Fitters set how softly our air cylinder lands by turning a small screw that throttles the escaping air. Please design that screw. Its bore is in an aluminium head. From the edge of the 1.5 mm seat outward, there is a 2.35 mm chamber from 0.3 mm, a No. 4-48 thread from 1.2 to 5.6 mm, then a smooth 3.6 mm bore for a 2 x 1 mm O-ring. A ring staked at 9.6 mm, with a 2.7 mm hole, stops the part from coming out.

It needs two turns of travel from shut, with fine control in the first half turn, and must keep its setting. A 2.5 mm screwdriver reaches it through the ring. Pressure is 17 bar, about 17 N on the 3.6 mm bore. Each cylinder takes two: 2,000 a year.

Two turns of a 48-thread screw are 1.06 mm. With the staked ring at 9.6 mm, the needle therefore ends 8.55 mm from the seat when shut. It is 9.6 mm long in all, and its tip reaches 1.05 mm through the seat.

The tip tapers at 9° a side. One full turn opens a gap of 0.53 x tan 9° = 0.08 mm round the seat, so a quarter turn is a fine step.

The 3.45 mm head carries the O-ring in a groove 2.05 mm in diameter and 1.3 mm wide. The cord is squeezed from 1 to 0.78 mm; it seals, and its friction holds the setting. The head is also wider than the ring's 2.7 mm hole, so the needle stays captive. A slot 1 mm wide takes the screwdriver.

Free-cutting brass lets taper, thread and groove be turned in one chucking, which keeps the tip true to the thread.

The model, in CadQuery:

```python
"""Cushion needle. z runs outward; with the needle shut, the edge of the seat lies at SEAT_AT, z = -3.96."""

import math
import cadquery as cq

NEEDLE_THREAD_D, NEEDLE_THREAD_DRILL = 2.85, 2.35  # No. 4-48 UNF
GLAND_D = 3.6
CHAMBER_AT = -3.7
NEEDLE_SEAT_D = 1.5
SEAT_AT = CHAMBER_AT - (NEEDLE_THREAD_DRILL - NEEDLE_SEAT_D) / 2 / math.tan(math.radians(59))
TIP_AT, CONE_AT, NEEDLE_TAPER = -5, -2.35, 9  # the taper is in degrees a side
NEEDLE_THREAD_AT, NEEDLE_RELIEF_D, NEEDLE_RELIEF_W = -2, 2.15, 1
NEEDLE_HEAD_D, NEEDLE_HEAD_AT, NEEDLE_END_AT = 3.45, 1.9, 4.6
NEEDLE_GROOVE_D, NEEDLE_GROOVE_AT, NEEDLE_GROOVE_W = 2.05, 2.3, 1.3  # for an O-ring 2 x 1
NEEDLE_SLOT_W, NEEDLE_SLOT_DEPTH = 1, 0.6


def half_section(points):
    """The half section of a turned piece from (diameter, z) corners."""
    return cq.Workplane("XZ").polyline([(d / 2, z) for d, z in points]).close()


def groove(d_in, d_out, z, width):
    """A square groove round the axis, from z upward."""
    section = half_section([(d_in, z), (d_out, z), (d_out, z + width), (d_in, z + width)])
    return section.revolve(360, (0, 0), (0, 1))


def top(z):
    return cq.Workplane("XY").workplane(offset=z)


def needle_outline():
    """The needle from its tip to its slotted end."""
    taper = lambda at: (NEEDLE_SEAT_D + 2 * (at - SEAT_AT) * math.tan(math.radians(NEEDLE_TAPER)), at)
    return [taper(TIP_AT), taper(CONE_AT), (NEEDLE_THREAD_D, NEEDLE_THREAD_AT), (NEEDLE_THREAD_D, NEEDLE_HEAD_AT),
            (NEEDLE_HEAD_D, NEEDLE_HEAD_AT), (NEEDLE_HEAD_D, NEEDLE_END_AT)]


needle = (
    half_section([(0, TIP_AT), *needle_outline(), (0, NEEDLE_END_AT)])
    .revolve(360, (0, 0), (0, 1))
    .cut(groove(NEEDLE_RELIEF_D, GLAND_D, NEEDLE_HEAD_AT - NEEDLE_RELIEF_W, NEEDLE_RELIEF_W))
    .cut(groove(NEEDLE_GROOVE_D, GLAND_D, NEEDLE_GROOVE_AT, NEEDLE_GROOVE_W))
    .cut(top(NEEDLE_END_AT).rect(GLAND_D, NEEDLE_SLOT_W).extrude(-NEEDLE_SLOT_DEPTH))
)

result = needle
```
